- Datum: the beam's near end and the middle of its section.
- It spans 3,440 mm between two legs with 8 mm slots at 40 pitch, and carries a guide rail on top for a moving bridge.
- Three cross rails meet its inner face at 700, 1,770 and 2,670. Each has two M8 threads, 20 mm either side of those points and 40 below the middle.
- Two toothed pulleys, 54 mm over their flanges, turn on cross shafts at 120 and 3,360, 45 above the middle.
- Their belt is 25 wide, centred 22 outward. Its lower run passes 18 to 20 above the middle and sags 4.
- Load: about 2,000 N spread along it. A sag of 4 mm is allowed, as the deck above is levelled afterwards.
- Needed: two a year.

The belt's return run has to go somewhere safe, and a hollow beam can hold it. I choose 80 x 120 slotted profile, upright. Its outer hollow leaves about 6 mm under the belt, against 4 mm of sag.

A 65 mm window through both walls at each end lets the pulley in. Its centre is only 15 mm below the top face, so the window opens upward and the upper run leaves over the beam.

The beam is sawn to length and its six cores are tapped M8 at each end for the legs. Six 7 mm holes along the bottom row of slots give a key access to the cross rails' screws. The sag is estimated at nearly 4 mm and is to be measured on the loaded frame.

CAD program (CadQuery, mm):

```python
"""Side beam, drawn standing on its near end: z runs along it, and y is up once it lies in the frame.

MEMBER_Y, LIFT_YS, SHAFT_Y and IDLER_Y count from the frame's near end, 80 before the beam's.
"""

import math
import cadquery as cq

CELL, CORNER_R, CORE_BORE, CORE_TAP, ACCESS = 40, 4, 6.8, 20, 7
LIP = 4.5
SLOT_DEPTH = 12.2
SLOT_HALF = ((4.1, 0), (4.1, LIP), (10, LIP), (10, 8), (5.8, SLOT_DEPTH))  # (along the face, depth)
VOID_HALF = ((7.8, 27.8), (7.8, 13.3), (12.2, 8.9), (12.2, 2.5))
CORNER_VOID, CORNER_VOID_IN = 5, 5.2
FRAME_L = 3600
DECK_Z = 880  # top of the cross rails
BEAM_Z = DECK_Z + CELL / 2
TOP_SLOT_Z = BEAM_Z + CELL
MEMBER_Y, LIFT_YS = 780, (1850, 2750)
SHAFT_Y, IDLER_Y, WINDOW = 200, 3440, 65
SHAFT_Z = TOP_SLOT_Z + 5  # gives the belts' lower runs room to sag in the beams' hollows
PAIR = (-CELL / 2, CELL / 2)
COLS, ROWS, LENGTH = 2, 3, FRAME_L - 4 * CELL


def slotted_section():
    """The slotted outline, anticlockwise, and the outline of the void between the cores."""
    outline, bays = [], []
    for (nx, ny), deep, cells in (((1, 0), COLS, ROWS), ((0, 1), ROWS, COLS), ((-1, 0), COLS, ROWS), ((0, -1), ROWS, COLS)):
        def on_face(along, depth):
            out = deep * CELL / 2 - depth
            return nx * out - ny * along, ny * out + nx * along
        slots = [CELL * (k - (cells - 1) / 2) for k in range(cells)]
        for slot in slots:
            outline += [on_face(slot - v, d) for v, d in SLOT_HALF] + [on_face(slot + v, d) for v, d in SLOT_HALF[::-1]]
        outline.append(on_face(cells * CELL / 2, 0))
        bays += [[on_face(slot + v, d) for v, d in VOID_HALF] + [on_face(slot + CELL - v, d) for v, d in VOID_HALF[::-1]] for slot in slots[:-1]]
    void = [p for bay, after in zip(bays, bays[1:] + bays[:1]) for p in (bay[:-1] if math.dist(bay[-1], after[0]) < 0.01 else bay)]
    return outline, void


def cross_holes(d, points):
    """Cutters right through the beam along x, at (y, z) points."""
    return cq.Workplane("YZ").pushPoints(points).circle(d / 2).extrude(COLS * CELL, both=True)


outline, void = slotted_section()
beam = (
    cq.Workplane("XY")
    .polyline(outline).close()
    .extrude(LENGTH)
    .edges("|Z and (<X or >X) and (<Y or >Y)")
    .fillet(CORNER_R)
)

beam = beam.cut(cq.Workplane("XY").polyline(void).close().extrude(LENGTH))
beam = beam.cut(
    cq.Workplane("XY")
    .rarray(COLS * CELL - 2 * CORNER_VOID_IN, ROWS * CELL - 2 * CORNER_VOID_IN, 2, 2)
    .rect(CORNER_VOID, CORNER_VOID)
    .extrude(LENGTH)
)

# core bores, opened out for a thread at both ends
for z, d, depth in ((0, CORE_BORE, LENGTH), (0, 8, CORE_TAP), (LENGTH, 8, -CORE_TAP)):
    beam = beam.cut(
        cq.Workplane("XY", origin=(0, 0, z))
        .rarray(CELL, CELL, COLS, ROWS)
        .circle(d / 2)
        .extrude(depth)
    )

beam = beam.cut(cross_holes(ACCESS, [(-CELL, y + u - 2 * CELL) for y in (MEMBER_Y, *LIFT_YS) for u in PAIR]))
beam = beam.cut(cross_holes(WINDOW, [(SHAFT_Z - BEAM_Z, y - 2 * CELL) for y in (SHAFT_Y, IDLER_Y)]))

result = beam
```
